- Holds a pair of angular contact bearings up in their housing, at the top of a vertical ball screw.
- Bearings: outer ring 26 mm outside, inner ring 15 mm outside and turning. The outer ring stands 0.6 mm below the housing's 46 mm face.
- Four M3 screws from below, on a 25.4 mm square about the screw's axis, pass through the housing into the block above.
- The 12 mm screw passes through the middle.
- At the top of the stroke a rubber ring, 36 × 23 mm, strikes the underside with up to 2,600 N. If the slide jams lower down, the same force pulls the bearings down on this part.
- Quantity: 12 a year.

A flat ring is enough: 46 mm across to match the housing, with a 21 mm bore. It bears on the outer ring from 21 to 26 mm and stays 3 mm clear of the turning inner one. Because the bearings stand proud, it clamps them and never bottoms on the housing.

In a jam, 2,600 N acts about 6.2 mm inside the screws. Spread round the ring's contact circle, that is roughly 60 MPa in 4.76 mm S235. Each M3 screw then takes 650 N.

The rubber ring overlaps the screw heads, so these are countersunk flush in the underside. The disc is laser cut, countersunk, tumbled and zinc plated.

CAD program (build123d, mm):

```python
"""Bearing retainer, drawn upside down: z = 0 meets the bearing's outer ring, and the countersunk top is the underside in use."""

from build123d import *

PLATE = 4.76
CLEAR = {3: 3.4, 4: 4.5, 5: 5.5, 6: 6.6, 8: 9, 10: 11, 12: 13}
SUNK_HEAD = {3: 6.72, 4: 8.96}  # ISO 10642
THRUST_D = 46
THRUST_SCREWS = 25.4
BOTH = (-1, 1)
ON_BASE = (Align.CENTER, Align.CENTER, Align.MIN)


def corners(dx, dy=None, at=(0, 0)):
    return [(at[0] + i * dx / 2, at[1] + j * (dy or dx) / 2) for i in BOTH for j in BOTH]


def holes(d, points=((0, 0),), plane=Plane.XY, depth=None):
    with Locations(plane), Locations(*points):
        Hole(d / 2, depth)


def countersunk(d, points, plane):
    with Locations(plane), Locations(*points):
        CounterSinkHole(CLEAR[d] / 2, SUNK_HEAD[d] / 2, counter_sink_angle=90)


THRUST_LIP_BORE = 21
bore = THRUST_LIP_BORE
screw = 3
spots = corners(THRUST_SCREWS)

with BuildPart() as p:
    Cylinder(THRUST_D / 2, PLATE, align=ON_BASE)
    holes(bore)
    countersunk(screw, spots, Plane.XY.offset(PLATE))

result = p.part
```
